- Keeps rain out of a battery compartment under a screwed deck cover.
- Datum: the middle of the compartment; x along the vehicle, y across.
- The opening lies between side plates whose inner faces are at y ±207. Beside each, a flat ledge reaches out to y ±235.
- Cross members at the front and rear have flat tops. Their cover screws stand at x ±318, y ±115 and ±345; sheet metal begins at x 330 behind the rear row.
- Four more screws stand at x ±106, y ±222.5.
- At every screw a spacer, 10 mm across and 2 mm thick, sets the gap under the 3 mm steel cover.
- The cover is 850 mm wide and comes off for battery service.
- 40 a year.

The spacers fix the gap at 2 mm, so I choose 3 mm closed-cell EPDM foam; open cells squeezed so little would let water through, and chloroprene gives off hydrogen chloride under the laser. Squeezed by a third, it fills unevenness in welded members without bowing a 3 mm cover between screws that are up to 240 mm apart.

The seal has to close all round, so it is one piece, with no joints at the corners. Two cross bands, 22 mm wide, follow the screw rows at x ±318 and run the cover's full 850 mm, so that the cover lies evenly out to its edges. Two side strips, 28 mm wide, cover the plate edges and ledges from y 207 to 235. At the rear the band stops 1 mm short of the next sheet.

Holes of 11 mm let the 10 mm spacers through, and 5.5 mm of foam is left on each side of them in the cross bands.

For forty a year it is laser cut from sheet; a cutting die would not pay.

The model, in CadQuery:

```python
"""Cover gasket. x starts 870 ahead of the compartment's middle, which is the brief's datum; z = 0 is the gasket's underside."""

import cadquery as cq

WASHER = {5: (5.3, 10, 1), 6: (6.4, 12, 1.6), 12: (13, 24, 2.5), 16: (17, 30, 3)}  # ISO 7089
DECK_SEAM = 1200
SEAM_GAP = 1
HULL_HALF, HULL_T = 210, 3
HULL_IN = HULL_HALF - HULL_T
RAIL = (120, 60, 4)
BEARER_X = (540, DECK_SEAM)
BEARER_SCREW_X, COVER_BAND = 12, 22  # the deck cover's screws stand in the middle of its gasket
BEARER_SCREWS = [(BEARER_SCREW_X, y) for y in (-345, -115, 115, 345)]
LEDGE, LEDGE_SCREWS = (25, 5), (-106, 106)  # a flat bar along each hull side bears the cover's gasket
LEDGE_AT = (sum(BEARER_X) / 2, HULL_HALF + LEDGE[0] / 2)
COVER_GASKET_T = 3
COVER_GAP = 2
COVER_SPACER = (*WASHER[5][:2], COVER_GAP)
ARM_Y = 486
COVER_SCREWS = [(at + e * x, y) for at, e in zip(BEARER_X, (1, -1)) for x, y in BEARER_SCREWS] + [(LEDGE_AT[0] + x, s * LEDGE_AT[1]) for x in LEDGE_SCREWS for s in (-1, 1)]
RAIL_IN = ARM_Y - RAIL[0] / 2


def make_cover_gasket():  # along both bearers and both hull sides, all round the hull's opening
    span = BEARER_X[1] - BEARER_X[0] - 2 * BEARER_SCREW_X
    sides = (
        cq.Workplane("XY")
        .pushPoints([(LEDGE_AT[0], s * (HULL_IN + HULL_HALF + LEDGE[0]) / 2) for s in (-1, 1)])
        .rect(span, HULL_T + LEDGE[0])
        .extrude(COVER_GASKET_T)
    )
    return (
        cq.Workplane("XY")
        .pushPoints([(LEDGE_AT[0] + e * span / 2, 0) for e in (-1, 1)])
        .rect(COVER_BAND, 2 * (RAIL_IN - SEAM_GAP))
        .extrude(COVER_GASKET_T)
        .union(sides)
        .pushPoints(COVER_SCREWS)
        .circle((COVER_SPACER[1] + 1) / 2)
        .cutThruAll()
    )


result = make_cover_gasket()
```
